Design the feedback socket for a servo motor. It stands on a flat of the encoder's cover, and all sizes are from the centre of that flat's opening, which is 16 × 9 mm with 3 mm corners.

The plug slides over a collar of 17 × 12.6 mm with 2.4 mm corners, whose rim is 6.8 mm above the flat, and must go on one way only. It has nine contacts for 0.8 mm pins on a 3 × 2.4 mm grid, with the pin tips at 5.8 mm. Inside the cover, five leads are soldered to the pin tails, which end 2.7 mm below the flat.

The cover offers blind holes for two 2 mm countersunk screws at (9.2, -7.3) and (-9.2, 7.3), with heads 3.6 mm across and 0.8 mm high. The plug's own M2 screws pass through to inserts, also in blind holes, at (10.3, 8) and (-10.3, -8). A rubber ring, 0.8 mm wide and 1.3 mm high, is to seal the joint to IP65.

Room: 28 × 23 mm on the flat. Yearly need: 40,000.

Nine pins in one sealed body are best moulded in, so the socket is injection-moulded in flame-retardant PBT round them. The plastic closes round each pin, where a pushed-in pin would leave a gap.

The flange is 26.6 × 21.4 mm and 2.4 mm thick, enough to surround all four screws. The countersunk heads lie 0.4 mm below its face, clear of the plug. A bore of 3.6 mm above each head would be no wider than the head itself, which could bind there before it seats. So the cone runs on up to 3.9 mm and the bore above it has that width, for 0.15 mm of play all round.

The shroud's wall is 1 mm, with a key inside one end so that the plug fits one way. Its rim stands 1 mm above the pin tips and guards them. Below, a spigot of 15.7 × 8.7 mm enters the opening by 1.2 mm. It centres the socket, and with the 2 mm floor gives each pin 3.2 mm of plastic to sit in.

The ring lies in a groove 1.25 mm wide and 1 mm deep, 0.85 mm outside the opening's edge. The flat squeezes it by 0.3 mm, and the groove passes inside the screws, whose holes in the cover are blind, so they need no seal.

CAD program (build123d, mm):

```python
"""Encoder socket."""

from build123d import *

GASKET_GROOVE = 1.25
GASKET_DEPTH = 1
GASKET_LAND = 0.85
DRAFT = 1
PORT = (16, 9, 3)  # the opening under the socket: length, width, corner radius
SIGNAL_FLANGE = (26.6, 21.4, 2.4)
SIGNAL_PLINTH = (22.4, 18, 0.4)
SIGNAL_SHROUD = (17, 12.6, 4.4)
SIGNAL_FLOOR, SIGNAL_SPIGOT = 2, 1.2
SIGNAL_SCREW_AT, SIGNAL_INSERT_AT = (9.2, 7.3), (10.3, 8)
SIGNAL_PITCH = (3, 2.4)
SIGNAL_PIN = (0.8, 1.3, 3.3, 5.2)  # wire, collar, length below and above the collar's top
SIGNAL_PIN_Z, COLLAR_T = 0.6, 0.4  # the pins are moulded in, and a collar anchors each
SHROUD_WALL = 1
SMALL_D = 2
SMALL_HOLE = 2.3
UP = (Align.CENTER, Align.CENTER, Align.MIN)


def diagonal(at, hand=1):
    return [(at[0], hand * at[1]), (-at[0], -hand * at[1])]


def facing_down(z):
    return Plane((0, 0, z), x_dir=(1, 0, 0), z_dir=(0, 0, -1))


SIGNAL_PINS = [(i * SIGNAL_PITCH[0], j * SIGNAL_PITCH[1]) for j in (-1, 0, 1) for i in (-1, 0, 1)]


def section(corners):
    """Half section for a revolve about z, from (diameter, z) corners; a third number rounds the corner."""
    with BuildSketch(Plane.XZ) as half:
        with BuildLine():
            Polyline(*[(d / 2, z) for d, z, *_ in corners], close=True)
        make_face()
        for d, z, radius in [corner for corner in corners if len(corner) == 3]:
            fillet(half.vertices().sort_by_distance((d / 2, z, 0))[0], radius)
    return half.sketch


def band(size, land, width):
    """A ring of that width, which keeps a land round a rounded opening."""
    with BuildSketch() as ring:
        for grow, mode in ((land + width, Mode.ADD), (land, Mode.SUBTRACT)):
            RectangleRounded(size[0] + 2 * grow, size[1] + 2 * grow, size[2] + grow, mode=mode)
    return ring.sketch


def tool(half):
    return revolve(half, Axis.Z, mode=Mode.PRIVATE)


SUNK_HEAD, SUNK_BY = (3.6, 0.8), 0.4
SUNK_PLAY = 0.15  # all round the head; the 90 degree cone runs on by as much
SOCKET_EDGE_R = 0.4
SIGNAL_CORNER_R = 1.2
PLINTH_R = 5
SHROUD_R, SIGNAL_KEY, SIGNAL_SPIGOT_PLAY = 2.4, (2, 1.6), 0.3


def pin_profile(sizes):
    """A headed contact; the top of its collar is at z = 0."""
    d, collar, tail, length = sizes
    return [(0, -tail), (d, -tail), (d, -COLLAR_T), (collar, -COLLAR_T), (collar, 0), (d, 0), (d, length - d / 2), (d / 2, length), (0, length)]


def make_signal_pin():
    with BuildPart() as contact:
        revolve(section(pin_profile(SIGNAL_PIN)), Axis.Z)
    return contact.part


def signal_pins():
    return [Pos(x, y, SIGNAL_PIN_Z) * make_signal_pin() for x, y in SIGNAL_PINS]


length, width, thick = SIGNAL_FLANGE
with BuildPart() as socket:
    with BuildSketch():
        RectangleRounded(length, width, SIGNAL_CORNER_R)
    extrude(amount=thick, taper=DRAFT)
    fillet(socket.edges().group_by(Axis.Z)[-1], SOCKET_EDGE_R)
    with BuildSketch(Plane.XY.offset(thick)):
        RectangleRounded(*SIGNAL_PLINTH[:2], PLINTH_R)
    extrude(amount=SIGNAL_PLINTH[2], taper=30)
    with BuildSketch(Plane.XY.offset(thick + SIGNAL_PLINTH[2])):
        RectangleRounded(*SIGNAL_SHROUD[:2], SHROUD_R)
    extrude(amount=SIGNAL_SHROUD[2] - SIGNAL_PLINTH[2], taper=DRAFT / 2)
    with BuildSketch(facing_down(thick + SIGNAL_SHROUD[2])):
        RectangleRounded(SIGNAL_SHROUD[0] - 2 * SHROUD_WALL, SIGNAL_SHROUD[1] - 2 * SHROUD_WALL, SHROUD_R - SHROUD_WALL)
        with Locations((SIGNAL_SHROUD[0] / 2 - SHROUD_WALL, 0)):
            Rectangle(*SIGNAL_KEY, mode=Mode.SUBTRACT)
    extrude(amount=thick + SIGNAL_SHROUD[2] - SIGNAL_FLOOR, taper=DRAFT / 2, mode=Mode.SUBTRACT)
    with BuildSketch(facing_down(0)):
        RectangleRounded(PORT[0] - SIGNAL_SPIGOT_PLAY, PORT[1] - SIGNAL_SPIGOT_PLAY, PORT[2])
    extrude(amount=SIGNAL_SPIGOT, taper=15)
    extrude(band(PORT, GASKET_LAND, GASKET_GROOVE), amount=GASKET_DEPTH, mode=Mode.SUBTRACT)
    add(signal_pins(), mode=Mode.SUBTRACT)
    with Locations(*diagonal(SIGNAL_INSERT_AT), *diagonal(SIGNAL_SCREW_AT, -1)):
        Cylinder(SMALL_HOLE / 2, thick + SIGNAL_PLINTH[2], align=UP, mode=Mode.SUBTRACT)
    with Locations(*[(x, y, thick - SUNK_BY - SUNK_HEAD[1]) for x, y in diagonal(SIGNAL_SCREW_AT, -1)]):
        add(tool(section([(0, 0), (SMALL_D, 0), (SUNK_HEAD[0] + 2 * SUNK_PLAY, SUNK_HEAD[1] + SUNK_PLAY), (SUNK_HEAD[0] + 2 * SUNK_PLAY, thick), (0, thick)])), mode=Mode.SUBTRACT)

result = socket.part
```
